Please draw the lamination for one tooth of a twelve-tooth motor stator, with its twelfth of the yoke. Teeth are stacked 54 mm long, wound one by one, then closed to a ring and welded.

Measured from the motor's axis, with x along the tooth:
- The ring is held in a 76 mm bore with 0.09 mm interference.
- A 43 mm rotor turns inside with a 0.5 mm gap. It gives about 0.8 T there, at up to 342 Hz.
- The coil has 15 turns of two 1.0 mm wires over 0.3 mm of insulation, with 0.5 mm to the next coil.
- End insulators have a 1.9 mm peg at x = 34.6.
- In one tooth, a 3 mm radial pin reaches in to x = 37 and takes the motor's peak torque, 251 N.

We use 12.96 million sheets a year.

Nearly 13 million sheets call for a progressive die in carbide, which pierces the peg hole first and then cuts bore, back and joints in one stroke. The material is M400-50A, 0.5 mm thick, 108 to a stack.

The tooth pitch at the 44 mm bore is 11.5 mm. A tooth 6 mm wide therefore sees 0.8 × 11.5 / 6 = 1.5 T, and the rest of the slot, from radius 23 to 33.5, is left to copper. The shoes leave a 2.4 mm mouth; since the tooth is wound in the open, no needle has to pass it.

One side has a round tongue of 0.7 mm radius and the other a groove 0.02 mm larger, so the twelve teeth centre each other as the ring closes. Small reliefs at the outer corners take the weld below the 76.09 mm outside.

The 2 mm peg hole and the 3.1 mm back groove lie on the tooth's centreline, where the flux divides to both sides and the yoke carries least. The groove goes in to 36.9, clear of the pin's tip.

The model, in FreeCAD:

```python
"""Stator sheet. One tooth along x, with its twelfth of the yoke."""

import math
import FreeCAD as App
import Part
from FreeCAD import Vector

STATOR_SEAT = 76
PIN_D = 3
SLOTS = 12
SHEET_T = 0.5
STATOR_D, STATOR_BORE = STATOR_SEAT + 0.09, 44  # shrunk in over retaining compound; when the housing is hot, the pin takes the torque
TOOTH_W, SHOE_R, YOKE_R, SLOT_MOUTH, SLOT_CORNER = 6, 23, 33.5, 2.4, 0.5
JOINT_R, TONGUE_R, TONGUE_PLAY, WELD_RELIEF = 36.2, 0.7, 0.02, 0.4  # tongue and groove between segments
BACK_GROOVE_W, BACK_GROOVE_R = PIN_D + 0.1, 36.9  # the winding machine holds a segment by it; one takes the pin
PEG_R = 34.6
PEG_HOLE = 2


def polar(r, angle):
    return r * math.cos(math.radians(angle)), r * math.sin(math.radians(angle))


def lean(depth, angle):
    return depth * math.tan(math.radians(angle))


def figure(points, height):
    """A closed outline, extruded; a third number rounds that corner."""
    corners = [Vector(p[0], p[1], 0) for p in points]
    solid = Part.Face(Part.makePolygon(corners + corners[:1])).extrude(Vector(0, 0, height))
    for x, y, *radius in points:
        if radius:
            middle = Vector(x, y, height / 2)
            edges = [e for e in solid.Edges if e.CenterOfMass.distanceToPoint(middle) < 1e-4]
            solid = solid.makeFillet(radius[0], edges)
    return solid


def hole(radius, x, y):
    """A cutter through the sheet, from the top down."""
    return Part.makeCylinder(radius, SHEET_T, Vector(x, y, SHEET_T), Vector(0, 0, -1))


HALF_SLOT = 180 / SLOTS


def slot_edge(u, gap):
    """Across a tooth, at that distance out along it: where a thing ends that leaves this gap to its neighbour."""
    return lean(u, HALF_SLOT) - gap / 2 / polar(1, HALF_SLOT)[0]


half = [(STATOR_BORE / 2 - 2, slot_edge(STATOR_BORE / 2 - 2, SLOT_MOUTH)), (SHOE_R, slot_edge(SHOE_R, SLOT_MOUTH), SHEET_T / 2), (SHOE_R, TOOTH_W / 2, SLOT_CORNER),
        (YOKE_R, TOOTH_W / 2, SLOT_CORNER), (YOKE_R, slot_edge(YOKE_R, 0)), polar(STATOR_D, HALF_SLOT)]
sheet = figure([*[(u, -v, *corner) for u, v, *corner in half], *half[::-1]], SHEET_T)
sheet = sheet.common(Part.makeCylinder(STATOR_D / 2, SHEET_T))
sheet = sheet.cut(hole(STATOR_BORE / 2, 0, 0))
sheet = sheet.fuse(Part.makeCylinder(TONGUE_R, SHEET_T, Vector(*polar(JOINT_R, HALF_SLOT), 0))).removeSplitter()
sheet = sheet.cut(hole(TONGUE_R + TONGUE_PLAY, *polar(JOINT_R, -HALF_SLOT)))
for angle in (-HALF_SLOT, HALF_SLOT):  # the joints' seams lie in these
    sheet = sheet.cut(hole(WELD_RELIEF, *polar(STATOR_D / 2, angle)))

back_groove = Part.makeBox(BACK_GROOVE_W, BACK_GROOVE_W, SHEET_T, Vector(BACK_GROOVE_R, -BACK_GROOVE_W / 2, 0))
upright = [e for e in back_groove.Edges if abs(e.CenterOfMass.z - SHEET_T / 2) < 1e-4]
sheet = sheet.cut(back_groove.makeFillet(SHEET_T / 2, upright))
sheet = sheet.cut(hole(PEG_HOLE / 2, PEG_R, 0))

result = sheet.removeSplitter()
Part.show(result)
```
